In a toggle clamp, the pin that drives the link is pressed sideways against the housing while it travels, and a roller on each end must carry that load with little friction: 3 kN in daily clamping and 9.5 kN at the limit. The pin is 11.99 mm in diameter and stands 7.9 mm out of a hardened fork cheek, 18 loose needles of 2.5 x 7.8 mm run on it, and the roller works in a groove 24.1 mm wide whose aluminium floor lies 9.1 mm from the cheek. Where the load peaks, a hard steel plate forms the side of the groove that the roller presses on. It is greased once for life, and 30,000 are needed a year.

Nothing but aluminium faces the outer ends of the pin and needles, and they would wear into it. So I make the roller a cup: its hard 0.9 mm floor keeps them in and also stiffens the ring. The fork's cheek closes the other side.

Needles on a 12 mm pin call for a 17 mm bore. With 24 mm outside, to fit the groove, the ring is 3.5 mm thick. The bore is 7.9 mm deep and the cup 8.8 mm wide, so both needles and roller have a little end play.

A cup in these numbers suits cold extrusion from 100Cr6, which wastes less steel than boring from bar. Relief and floor are turned, then the roller is hardened and ground inside and outside. The 17.4 mm relief at the bottom of the bore gives the grinding wheel somewhere to run out. Outer edges have 0.5 mm chamfers, which leave a contact line of 7.8 mm.

CAD program (build123d, mm):

```python
"""Roller. A cup: its hard floor stiffens the ring, and keeps needles and pin off the shell."""

from build123d import *

LEAD_IN = 0.3
PIN_D = 12
NEEDLE_D, NEEDLE_L, NEEDLE_PLAY = 2.5, 7.8, 0.1  # 18 in each roller, on 7.1 mm of raceway between lead-in and relief: static rating 11.6 kN, against 9.5 at the limit
ROLLER_D, ROLLER_W, ROLLER_EDGE, ROLLER_RELIEF_D, ROLLER_RELIEF_W = 24, 8.8, 0.5, 17.4, 0.5
ROLLER_BORE = PIN_D + 2 * NEEDLE_D
ROLLER_DEPTH = NEEDLE_L + NEEDLE_PLAY
LOW = (Align.CENTER, Align.CENTER, Align.MIN)
HIGH = (Align.CENTER, Align.CENTER, Align.MAX)

with BuildPart() as p:
    Cylinder(ROLLER_D / 2, ROLLER_W, align=LOW)
    chamfer(p.edges().filter_by(GeomType.CIRCLE), ROLLER_EDGE)
    Cylinder(ROLLER_BORE / 2, ROLLER_DEPTH, align=LOW, mode=Mode.SUBTRACT)
    chamfer(p.edges().group_by(Axis.Z)[0].sort_by(SortBy.RADIUS)[0], LEAD_IN)
    with Locations((0, 0, ROLLER_DEPTH)):
        Cylinder(ROLLER_RELIEF_D / 2, ROLLER_RELIEF_W, align=HIGH, mode=Mode.SUBTRACT)

result = p.part
```
